A small servo motor needs a base that closes its case, clamps the lead's grommet and comes off for repair. Heights are from the centre of the joint with the case above, x towards the lead.

- Outline 36 × 15 mm, corners R0.8; at most 5 mm deep below the joint.
- The case above is open 34.4 × 13.4 mm, 1.1 mm deep, with R1.5 posts round the screws. The cover must register in it.
- Four M1.6 screws at x ±16.6, y ±6.1; heads 2.2 mm across and 0.8 high, bearing at −3.2.
- Motor 12 mm across at x −5.9, its end at −3.0.
- Insulating sheet 13.5 × 11 × 0.2 mm, centred at x 7.25.
- Grommet at x 18: neck 4.8 mm wide, to be held between −1.975 and +0.175, in a 1.4 mm wall.
- Loads: screw clamping and tugs on the lead. Dry, −20 to 60 °C.
- 3,000 a year.

The motor's end fixes the depth. A 0.6 mm floor with 0.2 mm of air under the motor makes the cover 3.8 mm high. I mill it from 6061-T6 flat bar: no die to pay for at this volume, and crisp seats for the screws. The inside and lip are cut first, then the underside.

The walls are 1.4 mm thick, which leaves 12.2 mm between them for the 12 mm motor. Their inner part carries on upward as a 1 mm lip with 0.05 mm of play a side. The lip locates on the straight walls only and is relieved round the posts, so the corners cannot fight the fit.

The corners stay solid under the screws, 3.2 mm thick, so clamping does not bend the floor. Each head sits in a 0.6 mm recess, open to both sides, and stands 0.2 mm proud as a foot. A notch in the end wall, open at the top, slides over the grommet's neck and clamps it as the cover closes.

CAD program (CadQuery, mm):

```python
"""Bottom cover. Origin: the middle of the underside."""

import cadquery as cq

case_l, case_w, corner_r = 36, 15, 0.8
cover_h = 3.8
cover_chamfer = 0.2
wall, post_r, room_r = 0.8, 1.5, 1.6
lip_h = 1
lip_w = 0.6
lip_play = 0.05
post_relief = 0.15
lead_in = 0.3
screw_hole_d = 1.8
screw_pitch_x, screw_pitch_y = 33.2, 12.2
recess_r, recess_h = 1.25, 0.6
floor_t = 0.6
lead_rise = 2.9
neck_w = 4.8
window_h = 2.15  # the cover squeezes the grommet's neck on to the cores
cover_wall = wall + lip_w
screw_places = [(sx * screw_pitch_x / 2, sy * screw_pitch_y / 2) for sx in (-1, 1) for sy in (-1, 1)]


def room(inset=0, relief=0):
    """The inside of the walls, round the four screw posts."""
    return (
        cq.Sketch()
        .rect(case_l - 2 * (wall + inset), case_w - 2 * (wall + inset))
        .push(screw_places)
        .circle(post_r + inset + relief, mode="s")
        .reset()
        .clean()
        .reset()
        .vertices()
        .fillet(room_r)  # every sharp corner is rounded for the cutter
        .reset()
    )


def lip_outside():
    return room(lip_play, post_relief)


def lip_inside():
    return room(lip_w, post_relief)


def screw_recesses():
    """Four corner recesses, each open to both sides."""
    return (
        cq.Workplane("XY")
        .rarray(screw_pitch_x + 2 * recess_r * 3, screw_pitch_y + 2 * recess_r * 3, 2, 2)
        .rect(8 * recess_r, 8 * recess_r)
        .extrude(recess_h)
        .edges("|Z")
        .fillet(recess_r)
    )


lip = cq.Workplane("XY", origin=(0, 0, cover_h)).placeSketch(lip_outside()).extrude(lip_h)
pocket = cq.Workplane("XY", origin=(0, 0, floor_t)).placeSketch(lip_inside()).extrude(cover_h + lip_h)
screw_holes = cq.Workplane("XY").pushPoints(screw_places).circle(screw_hole_d / 2).extrude(cover_h)
window = (
    cq.Workplane("XY", origin=(case_l / 2, 0, lead_rise - window_h / 2))
    .rect(4 * cover_wall, neck_w)
    .extrude(cover_h)
)

cover = (
    cq.Workplane("XY")
    .rect(case_l, case_w)
    .extrude(cover_h)
    .edges("|Z")
    .fillet(corner_r)
    .faces("<Z")
    .edges()
    .chamfer(cover_chamfer)
    .union(lip)
    .faces(">Z")
    .edges()
    .chamfer(lead_in)
    .cut(pocket)
    .cut(screw_recesses())
    .cut(screw_holes)
    .cut(window)
)

result = cover
```
